A track's front wheel is pushed forward by two jack screws to tighten the belt. Each screw needs something fixed to push against, and that is this part.

- It stands on a track plate, square to it, held by one M6 screw through a 6.6 mm hole. The hole lies 42 mm behind the wheel's axle. The two plates face each other, 106 mm apart, and each carries one post.
- The jack screw's 6 mm tip arrives 23 mm from the plate.
- Push: up to 520 N.
- The wheel's web turns between the two posts, and fills the middle 32 mm of the gap. Its rim clears everything within 72 mm of the axle.
- The axle, 20 mm thick, can come 20 mm back to slacken the belt.
- Flooded with seawater.
- Four per robot, 120 a year.

A single bar from plate to plate would be stiffer, but the wheel's web turns in the way. So each plate gets its own short post.

The length is 30 mm. That covers the whole 6 mm tip at 23 mm and stops 7 mm short of the web. The diameter is 16 mm, for a wide foot round the screw, and 4 mm still remain to the axle when it is slackened fully back.

The push tips the post with 520 × 23 = 12 N·m. To keep its ring-shaped foot, 15 mm outside after the chamfer and 6.6 inside, from gapping, the M6 screw needs about 5.3 kN of preload, which a stainless M6 can give.

It is cut from bright 316 bar, faced and tapped right through, so it fits either way round.

CAD program (build123d, mm):

```python
"""Tension post."""

import math
from build123d import *

POST_D = 16


def outline(points, plane=Plane.XY, r=0):
    """A polygon. A third number, or r, rounds a corner."""
    with BuildSketch() as shape:
        Polygon(*[p[:2] for p in points], align=None)
        for p in points:
            if radius := (p[2] if len(p) > 2 else r):
                fillet(shape.vertices().sort_by_distance((*p[:2], 0))[0], radius)
    return plane * shape.sketch


def corners(profile):
    """A half section (r, z) with its chamfers drawn: a third number chamfers a corner."""
    points = []
    for k, p in enumerate(profile):
        for q in (profile[k - 1], profile[(k + 1) % len(profile)]) if len(p) > 2 else (None,):
            share = p[2] / math.dist(p[:2], q[:2]) if q else 0
            points.append((p[0] + (q[0] - p[0]) * share, p[1] + (q[1] - p[1]) * share) if q else p)
    return points


def half_section(profile):
    return outline(corners(profile), Plane.XZ)


def drilling(holes):
    """The room that drills, taps and countersinks leave."""
    rooms = []
    for h in holes:
        r = h["d"] / 2
        wall = [(r, 0)]
        if "tap" in h:
            wall = [(h["tap"] / 2, 0), (h["tap"] / 2, h["tap_depth"]), (r, h["tap_depth"])]
        elif "countersink" in h:
            wall = [(h["countersink"] / 2, 0), (r, h["countersink"] / 2 - r)]
        with BuildPart() as room:
            revolve(half_section([(0, 0), *wall, (r, h["depth"]), (0, h["depth"] + 0.6 * r)]), Axis.Z)
        rooms.append(Plane(h["at"], z_dir=h["along"]) * room.part.solid())
    return rooms


POST = [(3, -30), (POST_D / 2, -30, 0.5), (POST_D / 2, 0, 0.5), (3, 0)]
profile = POST
holes = ()

with BuildPart() as piece:
    revolve(half_section(profile), Axis.Z)
    if holes:
        add(drilling(holes), mode=Mode.SUBTRACT)

result = piece.part
```
